Behind a servo motor's winding, this plate closes the housing and carries the rear bearing's steel seat, the encoder's tether and the cover. Measured rearward from the housing's end face, the seat ring (31.5 mm outside) runs from -7 to 3.4, the cover meets a plane at 3, and M3 screws need faces at 15, on radius 23.5: tether at 0 and 180 degrees, cable ties at 40 and 140, earth at 70. Angles run anticlockwise from the right, seen from the motor's front, where the shaft comes out. Resin ends at -6.8, or -7.5 inside 36.5 mm diameter. The housing is 69.8 mm square outside, with its corners cut back to ±22 beside the motor's mounting screws. It has a 61 mm bore, sealed by a 58 × 1.5 O-ring, and M3 threads at (±30, ±18) for the cover and (±18, ±30) for this plate. The cover's mouth is 28 mm in radius, squared out to ±22 by 33 above and ±28 by 14 below; a 1.2 mm bead runs 1.6 outside. Leads pass at radius 21 to 22.5, from 228 to 280 degrees. The bearing load is 94 N. Make 10,000 yearly.

The plate has to hold a steel ring and five posts, so I die-cast it in A380 round the ring. The hub is 36.5 mm across and leaves 2.1 to 2.5 mm of aluminium outside the steel. A 60.98 mm spigot, 6.5 mm long, centres it in the housing and stops 0.3 mm short of the resin. It is turned in the same chucking as the bearing bore, so the two run true.

The plate is 3 mm thick. Its posts are 7 mm across at the root and 12 mm high, with 1.5 degrees of draft. Two low arcs, 55.6 mm across, centre the cover. The seal groove is 0.95 mm deep, so the cover squeezes the 1.2 mm bead by 0.25 mm.

The two upper plate screws lie inside that seal and would leak along their shanks. Each has a 6 mm recess, 0.8 mm deep, for a small O-ring. One rounded window lets the phase and thermistor leads through.

CAD program (FreeCAD, mm):

```python
"""Rear shield. z = 0 is the motor's flange face and z points forward, so the housing's end face lies at z = -110 and the rear at -z; y is up."""

import math
import FreeCAD as App
import Part
from FreeCAD import Vector

FLANGE = 70
DRAFT = 1.5
CORE_DRAFT = 3
LEAD_IN = 0.5
BODY_HALF, BAND_HALF, RELIEF_R, BAND_R = 34.9, 22, 4.2, 0.9
GROOVE = [(BODY_HALF, 8), (32.3, 12), (32.3, 12.8), (BODY_HALF, 15.2)]
HOUSING_END = -110
SPIGOT_D = 61
REAR_SPIGOT_L = 6.5
SPIGOT_ID = 55
SPIGOT_PLAY = 0.02
SPIGOT_GROOVE_D, SPIGOT_GROOVE_W, SPIGOT_GROOVE_AT = 58.6, 2, 2  # for an O-ring 58 x 1.5
RIB_NEAR, RIB_FAR = 18, 30  # the M3 holes meet threads in the housing's ribs, beside its corner reliefs
COVER_SCREWS = [(sx * RIB_FAR, sy * RIB_NEAR) for sy in (1, -1) for sx in (-1, 1)]
SHIELD_SCREWS = [(sx * RIB_NEAR, sy * RIB_FAR) for sy in (1, -1) for sx in (-1, 1)]
PITCH = {2.5: 0.45, 3: 0.5, 4: 0.7}
CLEAR = {2.5: 2.9, 3: 3.4}
DRILL_POINT = 140
REAR_BEARING = (12, 28, 8, 17.1)
REAR_BEARING_AT = -103
REAR_BEARING_END = REAR_BEARING_AT - REAR_BEARING[2]
WAVE_H = 1.4
SHIELD_T, RIM_SLOPE, RIM_TOP = 3, 9, 36.8
SHIELD_END = HOUSING_END - SHIELD_T
SEAT_OD, SEAT_LIP_D, SEAT_LIP_T, SEAT_KEY_D, SEAT_KEY_W = 31.5, 21, 1, 30.5, 2
SEAT_END = REAR_BEARING_END - WAVE_H - SEAT_LIP_T
REAR_HUB_D, REAR_HUB_END = 36.5, -115
POST_R, POST_D, POST_END, POST_THREAD, POST_DRILL = 23.5, 7, -125, 5.7, 6.5
TETHER_POSTS, TIE_POSTS, EARTH_POST = (0, 180), (140, 40), 70  # angles
POST_ANGLES = [*TETHER_POSTS, *TIE_POSTS, EARTH_POST]
LIP_OD, LIP_ID, LIP_H, LIP_ARC = 55.6, 51, 2, 70  # centres the cover
WINDOW = (18.5, 27.2, 218, 290)  # radii and angles
SEAL_LAND = 1.6
SEAL_GROOVE_W = 1.5
SEAL_GROOVE_DEEP = 0.95
SEALED_SCREWS, SCREW_SEAL_D, SCREW_SEAL_DEEP = SHIELD_SCREWS[:2], 6, 0.8  # these two lie inside the cover's seal, and each has an O-ring 4 x 1
COVER_HALF = 34.2
PAD_HALF = 26.3
COVER_GROOVE = [(COVER_HALF, 10.3), (33.3, 12.2), (33.3, 12.4), (COVER_HALF, 13.8)]
ROOM_R, ROOM_HALF, ROOM_TOP, ROOM_LOW, ROOM_CORNER, ROOM_HOLLOW = 28, 22, 33, -14, 1.8, 2.6


def slope(degrees):
    return math.tan(math.radians(degrees))


def polar(radius, degrees):
    return radius * math.cos(math.radians(degrees)), radius * math.sin(math.radians(degrees))


def turned(points):
    """A solid of revolution about z, from (radius, z) corners."""
    corners = [Vector(r, 0, z) for r, z in points]
    face = Part.Face(Part.makePolygon([*corners, corners[0]]))
    return face.revolve(Vector(0, 0, 0), Vector(0, 0, 1), 360)


def tapped(size, thread, drill):
    """The room of a blind tapped hole, from z = 0 downward."""
    core = (size - PITCH[size]) / 2
    return turned([(0, 0), (size / 2, 0), (size / 2, -thread), (core, -thread), (core, -drill), (0, -drill - core / slope(DRILL_POINT / 2))])


def outline(arcs, z):
    """A closed wire at z, from arcs (x, y, radius, start, end) with straight lines between them."""
    curves = []
    for x, y, radius, start, end in arcs:
        offsets = [polar(radius, a) for a in (start, (start + end) / 2, end)]
        curves.append([Vector(x + dx, y + dy, z) for dx, dy in offsets])
    edges = []
    for points, following in zip(curves, curves[1:] + curves[:1]):
        edges.append(Part.Arc(*points).toShape())
        if points[2].distanceToPoint(following[0]) > 1e-6:
            edges.append(Part.LineSegment(points[2], following[0]).toShape())
    return Part.Wire(edges)


def groove_section(corners, sx, sy, z):
    """A side groove's section, open to the outside, in the quadrant sx, sy."""
    points = [(FLANGE / 2 + 1, corners[0][1]), *corners, (FLANGE / 2 + 1, corners[-1][1])]
    points = [Vector(sx * x, sy * y, z) for x, y in points]
    return Part.makePolygon([*points, points[0]])


QUADRANTS = [(sx, sy) for sx in (-1, 1) for sy in (-1, 1)]


def body_section(z, inset):
    """The square body with its four corner reliefs, which let a key reach the mounting screws."""
    far, near, relief = BODY_HALF - BAND_R, BAND_HALF - BAND_R, BAND_HALF + RELIEF_R
    corner = [
        (far, near, BAND_R - inset, 0, 90),
        (relief, relief, RELIEF_R + inset, 270, 180),
        (near, far, BAND_R - inset, 0, 90),
    ]
    arcs = []
    for turn in (0, 90, 180, 270):
        c, s = polar(1, turn)
        arcs += [(x * c - y * s, x * s + y * c, r, start + turn, end + turn) for x, y, r, start, end in corner]
    return outline(arcs, z)


def pad_section(z, inset):
    """The raised top of the rim."""
    x, low, high, r = PAD_HALF - BAND_R, BAND_R, RIM_TOP - BAND_R, BAND_R - inset
    return outline([(x, low, r, 270, 360), (x, high, r, 0, 90), (-x, high, r, 90, 180), (-x, low, r, 180, 270)], z)


def mouth_section(z, grow=0):
    """The cover's opening, made larger all round by grow."""
    reach = ROOM_R + ROOM_HOLLOW
    upper_x, lower_y = ROOM_HALF + ROOM_HOLLOW, ROOM_LOW - ROOM_HOLLOW
    upper_y, lower_x = math.sqrt(reach**2 - upper_x**2), math.sqrt(reach**2 - lower_y**2)
    upper, lower = math.degrees(math.atan2(upper_y, upper_x)), math.degrees(math.atan2(lower_y, lower_x))
    right = [
        (lower_x, lower_y, ROOM_HOLLOW - grow, 180 + lower, 90),
        (ROOM_R - ROOM_CORNER, ROOM_LOW + ROOM_CORNER, ROOM_CORNER + grow, 270, 360),
        (0, 0, ROOM_R + grow, 0, upper),
        (upper_x, upper_y, ROOM_HOLLOW - grow, 180 + upper, 180),
        (ROOM_HALF - ROOM_CORNER, ROOM_TOP - ROOM_CORNER, ROOM_CORNER + grow, 0, 90),
    ]
    left = [(-x, y, r, 180 - end, 180 - start) for x, y, r, start, end in reversed(right)]
    return outline([*right, *left, (0, 0, ROOM_R + grow, 180 - lower, 360 + lower)], z)


def lip_section(z, middle, inset):
    """One of the cover's centring lips, around the angle middle."""
    inner, outer = LIP_ID / 2 + inset, LIP_OD / 2 + LEAD_IN - inset
    inner_half = LIP_ARC / 2 - math.degrees(math.asin(inset / inner))
    outer_half = LIP_ARC / 2 - math.degrees(math.asin(inset / outer))
    return outline([(0, 0, outer, middle - outer_half, middle + outer_half), (0, 0, inner, middle + inner_half, middle - inner_half)], z)


def seat_outside():
    """The steel ring's outside, front to rear, with the groove that keys it into the shield."""
    key = (REAR_BEARING_AT + REAR_BEARING_END) / 2
    return [(SEAT_OD / 2, REAR_BEARING_AT), (SEAT_OD / 2, key), (SEAT_KEY_D / 2, key), (SEAT_KEY_D / 2, key - SEAT_KEY_W), (SEAT_OD / 2, key - SEAT_KEY_W), (SEAT_OD / 2, SEAT_END), (SEAT_LIP_D / 2, SEAT_END)]


def rim_grooves():
    """Where the housing's side grooves shrink to the cover's."""
    ends = ((HOUSING_END + LEAD_IN, GROOVE), (SHIELD_END - LEAD_IN, COVER_GROOVE))
    return [Part.makeLoft([groove_section(corners, sx, sy, z) for z, corners in ends], True, True) for sx, sy in QUADRANTS]


def shield_body():
    """The shield without its drilled and cut features."""
    lean = slope(CORE_DRAFT)
    rim, pad = [
        Part.makeLoft([section(z, (HOUSING_END + LEAD_IN - z) * slope(taper)) for z in (HOUSING_END, SHIELD_END)], True, True)
        for section, taper in ((body_section, RIM_SLOPE), (pad_section, CORE_DRAFT))
    ]
    body = rim.fuse(pad).removeSplitter().cut(rim_grooves())

    spigot, tip = (SPIGOT_D - SPIGOT_PLAY) / 2, HOUSING_END + REAR_SPIGOT_L
    added = [
        turned([(SPIGOT_ID / 2, HOUSING_END), (SPIGOT_ID / 2 + REAR_SPIGOT_L * lean, tip), (spigot - LEAD_IN, tip), (spigot, tip - LEAD_IN), (spigot, HOUSING_END)]),
        turned([(0, REAR_BEARING_AT), (REAR_HUB_D / 2 - (REAR_BEARING_AT - HOUSING_END) * lean, REAR_BEARING_AT), (REAR_HUB_D / 2, HOUSING_END), (REAR_HUB_D / 2, SHIELD_END), (REAR_HUB_D / 2 - 1, REAR_HUB_END), (0, REAR_HUB_END)]),
    ]

    lip_outside = turned([(LIP_OD / 2, SHIELD_END), (LIP_OD / 2, SHIELD_END - LIP_H + LEAD_IN), (LIP_OD / 2 - LEAD_IN, SHIELD_END - LIP_H), (LIP_OD, SHIELD_END - LIP_H), (LIP_OD, SHIELD_END)])
    for middle in (0, 180):
        sections = [lip_section(SHIELD_END - h, middle, h * slope(2 * CORE_DRAFT)) for h in (0, LIP_H)]
        added.append(Part.makeLoft(sections, True, True).cut(lip_outside))

    # posts for the tether, the tie mounts and the earth lead
    post_l = SHIELD_END - POST_END
    for angle in POST_ANGLES:
        added.append(Part.makeCone(POST_D / 2, POST_D / 2 - post_l * slope(DRAFT), post_l, Vector(*polar(POST_R, angle), SHIELD_END), Vector(0, 0, -1)))

    for shape in added:
        body = body.fuse(shape)
    body = body.removeSplitter()
    seat = turned([(0, REAR_BEARING_AT), *seat_outside(), (SEAT_LIP_D / 2 + LEAD_IN, REAR_HUB_END), (0, REAR_HUB_END)])
    return body.cut(shield_window()).cut(seat)


def shield_window():
    """The opening for the leads of winding and thermistors."""
    sections = []
    for z, less in ((SHIELD_END - 1, 0), (HOUSING_END + 1, 0.3)):
        inner, outer, start, end = WINDOW
        inner, outer, start, end = inner + less, outer - less, start + 3 * less, end - 3 * less
        r = 1.5 - less
        near, far = inner + r, outer - r
        a, b = math.degrees(math.asin(r / near)), math.degrees(math.asin(r / far))
        sections.append(outline([
            (0, 0, outer, start + b, end - b),
            (*polar(far, end - b), r, end - b, end + 90),
            (*polar(near, end - a), r, end + 90, end - a + 180),
            (0, 0, inner, end - a, start + a),
            (*polar(near, start + a), r, start + a + 180, start + 270),
            (*polar(far, start + b), r, start - 90, start + b),
        ], z))
    return Part.makeLoft(sections, True, True)


part = shield_body()

groove_at = HOUSING_END + SPIGOT_GROOVE_AT
low, high = groove_at - SPIGOT_GROOVE_W / 2, groove_at + SPIGOT_GROOVE_W / 2
part = part.cut(turned([(SPIGOT_GROOVE_D / 2, low), (SPIGOT_D / 2, low), (SPIGOT_D / 2, high), (SPIGOT_GROOVE_D / 2, high)]))

seal_outer, seal_inner = [
    Part.Face(mouth_section(SHIELD_END, SEAL_LAND + side * SEAL_GROOVE_W / 2)).extrude(Vector(0, 0, SEAL_GROOVE_DEEP))
    for side in (1, -1)
]
part = part.cut(seal_outer.cut(seal_inner))

for x, y in COVER_SCREWS + SHIELD_SCREWS:
    part = part.cut(Part.makeCylinder(CLEAR[3] / 2, SHIELD_T + 2, Vector(x, y, SHIELD_END - 1)))
for x, y in SEALED_SCREWS:
    part = part.cut(Part.makeCylinder(SCREW_SEAL_D / 2, SCREW_SEAL_DEEP, Vector(x, y, HOUSING_END), Vector(0, 0, -1)))
for angle in POST_ANGLES:
    hole = tapped(3, POST_THREAD, POST_DRILL)
    hole.Placement = App.Placement(Vector(*polar(POST_R, angle), POST_END), App.Rotation(Vector(1, 0, 0), 180))
    part = part.cut(hole)

result = part.removeSplitter()
Part.show(result)
```
